Design the fixed disc that two brake calipers grip to park a slewing arm. Datum: the shoulder that it sits on, and the vertical slew axis.

The shoulder is 160 mm across. A 124 mm spigot rises 33 mm from it, and twelve M6 holes, 16 mm deep, are tapped on a 143 mm circle. The calipers turn with the arm. Their round linings, 28 mm across, are centred 135 mm from the axis. Released, one lining's face is 2.5 mm below the shoulder's level and the other 11 mm above it. Both must then run free, although welding leaves some error. Each caliper's throat closes at a radius of 153 mm. The disc must also be able to take a stop peg that limits the slewing, held by an M12 screw 110 mm from the axis, at any of twelve equal steps.

Together the brakes hold 580 N m. Dry dust is normal. Yearly need: 120.

The linings sweep from 121 to 149 mm radius, so the disc is 300 mm across. That covers the track and stays 3 mm inside the throat.

At 8 mm thick it leaves 2.5 mm free below and 3 mm above, which takes up errors from welding. It is a flat piece, so it is cut from S355 plate. It is zinc plated against rust.

The bore is 124.3 mm and centres on the spigot. Twelve 6.6 mm holes on the 143 mm circle take M6 screws. At 580 N m each screw holds 580 / 0.0715 / 12 ≈ 680 N sideways.

Twelve more holes of 13.5 mm, for the stop peg's M12 screw, lie on a 220 mm circle. Their edges end at 117 mm radius, clear of the track.

The part in CadQuery (millimetres):

```python
"""Slew disc."""

import cadquery as cq

CLEAR = {5: 5.5, 6: 6.6, 8: 9, 10: 11, 12: 13.5, 16: 17.5}  # clearance holes, ISO 273
WELD_FIT = 0.3  # the bore is so much larger than the spigot that it slips over
NECK_SPIGOT = 124
DISC_D = 300
DISC_T = 8
PEG_R = 110
PEG_HOLES = 12
SLEW_DISC_PCD = 143
SLEW_DISC_SCREWS = 12

bore = NECK_SPIGOT + WELD_FIT
pcd = SLEW_DISC_PCD
screws = SLEW_DISC_SCREWS

disc = (
    cq.Workplane("XY")
    .circle(DISC_D / 2)
    .circle(bore / 2)
    .extrude(DISC_T)
    .faces(">Z")
    .workplane(origin=(0, 0, DISC_T))
    .polarArray(pcd / 2, 30, 360, screws)
    .hole(CLEAR[6])
    .faces(">Z")
    .workplane(origin=(0, 0, DISC_T))
    .polarArray(PEG_R, 0, 360, PEG_HOLES)
    .hole(CLEAR[12])
)

result = disc
```
